At the tail of a warehouse vehicle, operators need a display, two stop switches and a signal tower in one place. The carrier is fixed to the rear faces of two posts with slots for M5 nuts, 378 mm to each side of the centreline; it may be 800 mm wide. At 1,400 mm above the floor come the display in the middle, with studs 216 mm apart, and a switch 215 mm to each side, with studs 84 mm apart. A distributor box sits at 1,150 mm, 270 mm to the left as seen from the vehicle's front, with studs 136 mm apart. The tower, 0.4 kg on a 56 mm foot, stands above the posts, which end at 1,618 mm. Two M5 screws 40 mm apart hold it from below, and its lead enters through an M12 gland midway between them. The lead climbs from the distributor in a cable channel on the side toward the vehicle, held on two M5 spacers 280 mm to the left, at 1,230 and 1,630 mm, and comes through a grommet in a 12 mm hole 287 mm to the left, at 1,685 mm. A switch is struck with about 50 N. The yearly number is 20.

One sheet of 3.04 mm 5052, 796 mm wide and from 1,040 to 1,735 mm above the floor, carries everything. It is laser-cut, bent once and powder coated.

The top is folded back 70 mm as a shelf for the tower, whose centre is 38 mm behind the posts. The fold also stiffens the upper edge. The upper corners are cut off, and the cut ends 8 mm below the bend, so the fold is a clean 576 mm long. The shelf sticks out 67 mm from the sheet toward the operator at about eye height, where square corners could cut a face. Its two free corners are therefore rounded to 15 mm, and its edges are deburred before coating.

Eight self-clinching studs hold the units, so one fitter can mount them from the operator's side. Six M5 screws hold the panel to the posts.

The middle is flexible. If 400 mm of its height works as a beam between the posts, 50 N on a switch moves it about 3 mm. That is acceptable for a switch, and saves a frame behind the sheet.

The model, in FreeCAD:

```python
"""Rear panel. x runs from the centreline, y rearward from the vehicle's front face, with the posts' rear faces at 1760, and z up from the floor."""

import math

import FreeCAD as App
import Part
from FreeCAD import Vector

T_PLATE = 3.04
R_PLATE = 4
CLEAR = {3: 3.4, 4: 4.5, 5: 5.5, 6: 6.6, 8: 9, 10: 10.5, 12: 13.5}  # clearance holes, by thread
CLINCH = {5: 6.4, 6: 8.7}  # holes for self-clinching nuts, by thread
HALF = 398  # centreline to the outside of the posts
GROMMET_HOLE = 12
BAR = 40
POST_X = HALF - BAR / 2
REAR_FACE = 1760
PANEL_Z, PANEL_CUT, PANEL_FLANGE, PANEL_SCREWS_Z = (1040, 1735), 110, 70, (1080, 1330, 1580)
BEACON_Y, BEACON_SCREWS_X = 1798, (-20, 20)
CHANNEL_X = -285
CHANNEL_SCREWS_Z = (1230, 1630)
LUG = 8
CASES = {"Stop button": (68, 68, 50), "Operator panel": (200, 140, 40), "Distributor": (120, 80, 50)}
X, Y, Z = Vector(1, 0, 0), Vector(0, 1, 0), Vector(0, 0, 1)


def rods(d, points, way, length):
    """Round bars that start at the points and run along way."""
    return [Part.makeCylinder(d / 2, length, Vector(*p), way) for p in points]


SIDES = (-1, 1)
PANEL_BACK = REAR_FACE + T_PLATE
CASE_AT = {
    "Stop button": [(x, PANEL_BACK, 1400) for x in (-215, 215)],
    "Operator panel": [(0, PANEL_BACK, 1400)],
    "Distributor": [(-270, PANEL_BACK, 1150)],
}


def lugs(name):
    """Where the two fixing screws of each cased unit meet the plate that carries it."""
    return [(x + s * (CASES[name][0] / 2 + LUG), y, z) for x, y, z in CASE_AT[name] for s in SIDES]


CHANNEL_SCREW_X = 5
BEACON_LEAD = (CHANNEL_X - 2, 1685)
PANEL_STUDS = lugs("Stop button") + lugs("Operator panel") + lugs("Distributor")
CHANNEL_SCREWS = [(CHANNEL_X + CHANNEL_SCREW_X, z) for z in CHANNEL_SCREWS_Z]

low, top = PANEL_Z
neck, shoulder = HALF - PANEL_CUT, top - R_PLATE - T_PLATE - 8
edge = [(HALF, low), (HALF, shoulder - PANEL_CUT + 8), (neck, shoulder)]
corners = [Vector(x, REAR_FACE, z) for x, z in edge + [(-x, z) for x, z in edge[::-1]]]
plate = Part.Face(Part.makePolygon(corners + corners[:1])).extrude(Y * T_PLATE)
plate = plate.makeFillet(5, [e for e in plate.Edges
                             if e.BoundBox.ZMax < low + 0.01 and abs(e.CenterOfMass.x) > HALF - 0.01])

# flange
r_outer = R_PLATE + T_PLATE
bend_y, bend_z = REAR_FACE + r_outer, top - r_outer
free_y = REAR_FACE + PANEL_FLANGE
c45 = math.sqrt(0.5)


def at(y, z):
    return Vector(-neck, y, z)


section = Part.Wire([
    Part.LineSegment(at(free_y, top), at(bend_y, top)).toShape(),
    Part.Arc(at(bend_y, top), at(bend_y - r_outer * c45, bend_z + r_outer * c45), at(REAR_FACE, bend_z)).toShape(),
    Part.LineSegment(at(REAR_FACE, bend_z), at(REAR_FACE, shoulder)).toShape(),
    Part.LineSegment(at(REAR_FACE, shoulder), at(PANEL_BACK, shoulder)).toShape(),
    Part.LineSegment(at(PANEL_BACK, shoulder), at(PANEL_BACK, bend_z)).toShape(),
    Part.Arc(at(PANEL_BACK, bend_z), at(bend_y - R_PLATE * c45, bend_z + R_PLATE * c45), at(bend_y, top - T_PLATE)).toShape(),
    Part.LineSegment(at(bend_y, top - T_PLATE), at(free_y, top - T_PLATE)).toShape(),
    Part.LineSegment(at(free_y, top - T_PLATE), at(free_y, top)).toShape(),
])
flange = Part.Face(section).extrude(X * (2 * neck))
flange = flange.makeFillet(15, [e for e in flange.Edges
                                if e.BoundBox.YMin > free_y - 0.01 and abs(e.CenterOfMass.x) > neck - 0.01])  # its free corners, at eye height; deburr its edges too

panel = plate.fuse(flange).removeSplitter()

holes = rods(CLEAR[5], [(s * POST_X, PANEL_BACK, z) for s in SIDES for z in PANEL_SCREWS_Z], -Y, T_PLATE)
holes += rods(5, PANEL_STUDS, -Y, T_PLATE)  # self-clinching studs, flush with the front
holes += rods(CLINCH[5], [(x, PANEL_BACK, z) for x, z in CHANNEL_SCREWS], -Y, T_PLATE)
holes += rods(GROMMET_HOLE, [(BEACON_LEAD[0], PANEL_BACK, BEACON_LEAD[1])], -Y, T_PLATE)
holes += rods(CLEAR[5], [(x, BEACON_Y, top) for x in BEACON_SCREWS_X], -Z, T_PLATE)
holes += rods(12.5, [(0, BEACON_Y, top)], -Z, T_PLATE)  # gland, M12

result = panel.cut(holes)
Part.show(result)
```
